Each of the two scrubbing rollers in a cleaning robot needs a short stub to carry its free end. We build 3,000 robots a year, so 6,000 stubs.

Take the bearing's inner face as datum and measure outward, away from the roller. The ball bearing runs from 0 to 6 mm; its bore is 10 mm, and its inner ring is 13.8 mm across. The stub is pressed into that ring. Outside the bearing is a cap with an 11.2 mm hole. The roller's end face lies at -8 mm, and it has a bore of 10.2 mm, 24 mm deep. The roller must slide off the stub by hand when it is changed, and must not rub on the bearing. The stub carries 45 N across its axis at about 820 rpm, among water, detergent and grit.

The stub lives in dirty water and a bearing is pressed on it, so I turn it from 303 stainless bar, which cuts freely and doesn't rust.

It is 10 mm in diameter at both ends. Outward it fills the bearing and shows 0.5 mm beyond it. Inward it reaches 22 mm into the roller's bore and stops 2 mm short of the bottom. There it has 0.2 mm of clearance, so the roller slides off by hand.

Between them is a 13 mm collar. The bearing's inner ring is pressed against it, and at 13 mm it stays clear of the outer ring and the seal. Its other face stops 0.3 mm from the roller, so the roller can't wander onto the bearing.

The load acts about 22 mm from the bearing's middle: 45 x 22 / 98 = 10 MPa, so 10 mm is ample. Both ends have a 0.5 mm chamfer to lead in.

The part in CadQuery (millimetres):

```python
"""Idler shaft."""

import cadquery as cq

ROLLER_HALF = 200
END_Y = 208
END_T = 6
END_OUT = END_Y + END_T
BEARING = (10, 22, 6)
STUB, STUB_COLLAR = (BEARING[0], 13, 178), ROLLER_HALF + 0.3  # diameter, collar, y of the inner end; y of the collar
IDLER_END = END_OUT + 0.5


def stub_sizes(seat, end):
    """For a stub whose bearing begins at y = seat: its length inward, its collar's width and its length outward."""
    return seat - STUB[2], seat - STUB_COLLAR, end - seat


def stub_shaft(inner, gap, length):
    """From the roller's bore outward; z = 0 is the bearing's inner face."""
    r, collar = STUB[0] / 2, STUB[1] / 2
    return (
        cq.Workplane("XZ")
        .polyline([(0, -inner), (r - 0.5, -inner), (r, 0.5 - inner), (r, -gap), (collar, -gap), (collar, 0), (r, 0), (r, length - 0.5), (r - 0.5, length), (0, length)])
        .close()
        .revolve(360, (0, 0), (0, 1))
    )


result = stub_shaft(*stub_sizes(END_Y, IDLER_END))
```
